To empty water from a trumpet's tuning bow, the player presses a small lever that lifts a cork off a drain. The bow's outer crown has a radius of 40.4 mm. The pivot, a 3.4 mm pin, lies 5.2 mm above it, between ears 9.7 mm apart and 4 mm above a floor. With the crown up and the drain to the left, the ears' inner faces are 6.4 mm in front of the bend's middle plane and 3.3 mm behind it. Seen from the centre of the bend, the drain is 24 degrees from the pivot; its lip stands 3.2 mm above the crown. The cork is 8 mm across and 4 mm thick, and should be squeezed 0.3 mm. A spring coil, 6.1 mm outside, sits round the pin in front of that plane; a leg 5.5 mm long runs from the coil's top and pushes the finger end outward, with 75 N mm shut and about 125 N mm after 15 degrees, where the swing must end. Wet, handled, bright finish. 4,000 a year.

The blade follows the bow, 10 mm above its crown, and runs 31 degrees past the pivot to the finger end. That end is 26 mm from the pin, so it yields at 75 / 26 = 2.9 N and needs about 4.8 N when fully open.

The cork's cup has its floor 6.9 mm above the crown: lip height plus cork, less the squeeze. It is 1.5 mm deep, so 2.5 mm of cork stands out. At 15 degrees the cork lifts about 4.7 mm; there a rounded heel on the hub meets the floor and protects the spring.

The hub sits beside the coil, and a bridge passes over the coil to the far ear, so the lever cannot slide along the pin. The blade is 6.4 by 2 mm, and 125 N mm gives about 30 MPa.

With hub, heel, bridge and cup in one piece, investment casting in brass suits it. Cup and pivot hole are drilled, and the lever is nickel-plated.

The part in OpenSCAD (millimetres):

```openscad
/*
Main lever, shut. The origin is on the pin's axis, 5.2 mm above the bow's crown, in the bend's middle plane.
x runs toward the finger end, y away from the bow, and z along the pin toward the coil.
*/

$fn = 96;

INNER_D = 12.5;
INLET_Z = 46;
ELBOW_R = 8;
ELBOW_LEAD = 9.5;
INLET_TURN = 80;

// Where a tube's bend ends, seen from the start of its straight lead: along the tube beyond the bend, and to the side.
function reach(lead, radius, turn) = [
    lead * cos(turn) + radius * sin(turn),
    lead * sin(turn) + radius * (1 - cos(turn))
];

INLET_Y = reach(ELBOW_LEAD, ELBOW_R, INLET_TURN)[1];
PIPE_Y = -23;
PIPE_Z = 114;
MAIN_SPAN = norm([PIPE_Y + INLET_Y, PIPE_Z - INLET_Z]);
MAIN_R = MAIN_SPAN / 2;
MAIN_KEY = [MAIN_R + INNER_D / 2, -33, 24, 31];
PIVOT_H = 5.2;
PIVOT_D = 3.5;
BLADE_H = 10;
BLADE_T = 2;
BLADE_W = 6.4;
BLADE_ROUND = 0.6;
BASE_H = 1.2;
HUB_SIDE = -3.3;
COIL_SIDE = 6.4;
// a heel on the hub meets the floor before the spring is overwound
KEY_SWING = 15;
HEEL_ARM = 4.6;
HEEL_R = 1;
NIPPLE_H = 3.2;
CORK_D = 8;
CORK_T = 4;
CORK_SQUEEZE = 0.3;
CUP_DEPTH = 1.5;
CUP_FLOOR = NIPPLE_H - CORK_SQUEEZE + CORK_T;
KEY_WIRE = 1.1;
KEY_COIL_R = 2.5;
KEY_LEG = 5.5;

HEEL_ANGLE = KEY_SWING - asin((PIVOT_H - BASE_H - HEEL_R) / HEEL_ARM);
key = MAIN_KEY;

blade_r = key[0] + BLADE_H;
start = 90 - key[3];
end = 90 + key[2];

hub_h = BLADE_H - PIVOT_H - 0.2;

cup_r = (CORK_D + 2.2) / 2;
cup_top_r = 2;
shoulder = BLADE_H - 0.5;
cup_top = BLADE_H + 0.5;
shoulder_r = 1.5;
shoulder_turn = atan2(cup_r - cup_top_r, cup_top - shoulder);
setback = shoulder_r * tan(shoulder_turn / 2); // of the shoulder's 1.5 mm rounding

// On the axis of drain and cork, at that height above the crown, with z outward.
module drain(height = 0) {
    translate([0, -key[0] - PIVOT_H, 0])
        rotate([-90, 0, key[2]])
            translate([0, 0, key[0] + height])
                children();
}

module blade_section() {
    offset(r = BLADE_ROUND, $fn = 48)
        square([BLADE_T - 2 * BLADE_ROUND, BLADE_W - 2 * BLADE_ROUND], center = true);
}

module blade() {
    translate([0, -key[0] - PIVOT_H, 0]) {
        rotate(start)
            rotate_extrude(angle = end - start, $fn = 720)
                translate([blade_r, 0])
                    blade_section();

        // round ends
        for (a = [start, end])
            rotate(a)
                translate([blade_r, 0, 0])
                    rotate_extrude()
                        intersection() {
                            blade_section();
                            translate([0, -BLADE_W / 2])
                                square([BLADE_T, BLADE_W]);
                        }
    }
}

// hub and heel, beside the spring
module hub() {
    translate([0, 0, HUB_SIDE + 0.2])
        linear_extrude(height = -HUB_SIDE - 0.2) {
            circle(r = 2.9);
            translate([-5.2 / 2, 0])
                square([5.2, hub_h]);
            rotate(HEEL_ANGLE)
                hull() {
                    circle(r = HEEL_R);
                    translate([HEEL_ARM, 0])
                        circle(r = HEEL_R);
                }
        }
}

// bridge over the coil, to the far ear
module bridge() {
    translate([-4 / 2, KEY_COIL_R + KEY_WIRE / 2 + 0.15, 0])
        cube([4, 1.8, COIL_SIDE - 0.1]);
}

// land for the spring's leg
module land() {
    translate([KEY_LEG - 0.5 - 2 / 2, KEY_COIL_R + KEY_WIRE / 2, -(BLADE_W - 1) / 2])
        cube([2, 1.2, BLADE_W - 1]);
}

module cup() {
    steps = 20;
    rotate_extrude()
        polygon(concat(
            [[0, CUP_FLOOR - CUP_DEPTH], [cup_r, CUP_FLOOR - CUP_DEPTH]],
            [for (i = [0 : steps])
                let (a = shoulder_turn * i / steps)
                [cup_r - shoulder_r + shoulder_r * cos(a), shoulder - setback + shoulder_r * sin(a)]],
            [[cup_top_r, cup_top], [0, cup_top]]
        ));
}

module cork() {
    translate([0, 0, -3])
        cylinder(d = CORK_D, h = 3);
}

module pivot() {
    cylinder(d = PIVOT_D, h = 2 * BLADE_W, center = true);
}

difference() {
    union() {
        blade();
        hub();
        bridge();
        land();
        drain() cup();
    }
    drain(CUP_FLOOR) cork();
    pivot();
}
```
